- Turns the driven axle of a small toy robot, once for every 22 turns of the motor's worm.
- Datum: middle of the axle, x along it.
- Worm: single start, module 0.6, 20 degree flanks, 4.6 mm pitch diameter, its thread thinned by 0.16 mm to run on straight teeth; its axis crosses 9.05 mm above the axle at x = 0.
- Axle: 3 mm steel, with a knurl about 3.15 mm across where this part grips.
- The chassis wall's inner face is at x = −15.5 mm. This part must stop the axle sliding that way, with about 0.3 mm of play.
- An oil well surrounds the teeth from below: 15.6 mm across and 5.4 mm wide.
- Load: 0.08 N m when a child pushes the robot along; about 90 rpm in use, either way.
- Kitchen oil, some floor dust.
- 50,000 a year.

One turn in 22 from a single start means 22 teeth, 14.4 mm over the tips, which leaves 0.6 mm to the well. The hand push sets the strength: 0.08 N m at 6.6 mm is 12 N. On a tooth 4 mm wide, 1 mm thick at the root and loaded 1 mm up, that bends to 6 × 12 × 1 / (4 × 1²), about 18 MPa. Moulded acetal takes that easily and slides well on a worm.

A 5.8 mm hub runs out to x = −15.2 mm and so sets the 0.3 mm of end play without a spacer. Only the first 6 mm of bore, at 2.98 mm, grips the knurl; beyond that it opens to 3.3 mm, so pressing on stays short. I core out the ring between hub and rim, leaving a 1.5 mm web and a rim of about the same thickness, so that the teeth cool evenly and stay round. A 0.3 mm chamfer leads the axle in.

CAD program (CadQuery, mm):

```python
"""Worm wheel. The axle's x is z here, from the same origin."""

from math import acos, cos, pi, radians, sin, tan
import cadquery as cq

WALL = 1.5
FINE_DRAFT = 0.6
SHUT_DRAFT = 3
LEAD_IN, ROOT_R = 0.3, 0.4
KNURL_PRESS = 0.02  # interference on a plain shaft; its knurl adds 0.15 more
BACKLASH = 0.14
PRESSURE_ANGLE = 25
ROOT_ROUND = 0.3
AXLE_D = 3
AXLE_GRIP = 6
AXLE_BORE = AXLE_D - KNURL_PRESS
WORM_MODULE = 0.6
WORM_WHEEL_TEETH = 22
WORM_PRESSURE_ANGLE = 20
WORM_WHEEL_W = 4
WORM_RIM_D = 8.8
AXLE_HUB_D, AXLE_HUB_X = 5.8, 15.2  # the hub's end sets the axle's play toward the chassis wall


def peg(d, z0, z1, draft=FINE_DRAFT):
    """Round boss or hole, d across at z0, that narrows toward z1."""
    high = abs(z1 - z0)
    way = cq.Vector(0, 0, 1 if z1 > z0 else -1)
    return cq.Solid.makeCone(d / 2, d / 2 - high * tan(radians(draft)), high, cq.Vector(0, 0, z0), way)


def polar(radius, angle):
    return radius * cos(angle), radius * sin(angle)


def teeth(module, count, shift=0.0, addendum=1.0, angle=PRESSURE_ANGLE, grow=0.0):
    """An involute gear's outline with a tooth on +x and round roots; grow widens it to a socket for that gear."""
    pitch, alpha = module * count / 2, radians(angle)
    base, tip, root = pitch * cos(alpha), pitch + module * (addendum + shift), pitch - module * (1.25 - shift)
    start = max(base, root + ROOT_ROUND * module)

    def half(r):
        lean = acos(min(base / r, 1))
        thick = module * (pi / 2 + 2 * shift * tan(alpha)) - BACKLASH / 2
        return thick / (2 * pitch) + tan(alpha) - alpha - tan(lean) + lean + grow / r

    flank = [(start, half(start)), ((start + tip) / 2, half((start + tip) / 2)), (tip + grow, half(tip))]
    step, foot = 2 * pi / count, half(start)
    outline = cq.Workplane("XY", origin=(0, 0, -WORM_WHEEL_W / 2)).moveTo(*polar(start, -foot))
    for k in range(count):
        mid = k * step
        outline = (
            outline
            .threePointArc(*[polar(r, mid - a) for r, a in flank[1:]])
            .lineTo(*polar(flank[2][0], mid + flank[2][1]))
            .threePointArc(*[polar(r, mid + a) for r, a in (flank[1], flank[0])])
            .threePointArc(polar(root + grow, mid + step / 2), polar(start, mid + step - foot))
        )
    return outline.close()


core_top = WORM_WHEEL_W / 2 - WALL
hub_top_d = AXLE_HUB_D + 2 * (core_top + WORM_WHEEL_W / 2) * tan(radians(FINE_DRAFT))

wheel = (
    teeth(WORM_MODULE, WORM_WHEEL_TEETH, angle=WORM_PRESSURE_ANGLE)
    .extrude(WORM_WHEEL_W)
    # cored out between hub and rim
    .cut(peg(WORM_RIM_D, -WORM_WHEEL_W / 2, core_top, SHUT_DRAFT))
    .union(cq.Workplane(obj=peg(hub_top_d, core_top, -AXLE_HUB_X)))
)
wheel = wheel.faces("|Z").faces(">Z[-2]").edges().fillet(ROOT_R)
wheel = (
    wheel.faces(">Z").workplane(origin=(0, 0, 0)).hole(AXLE_BORE)
    .cut(peg(AXLE_D + 0.3, -AXLE_HUB_X, WORM_WHEEL_W / 2 - AXLE_GRIP))
    .cut(peg(AXLE_BORE + 2 * LEAD_IN, WORM_WHEEL_W / 2, WORM_WHEEL_W / 2 - LEAD_IN, 45))
)

result = wheel
```
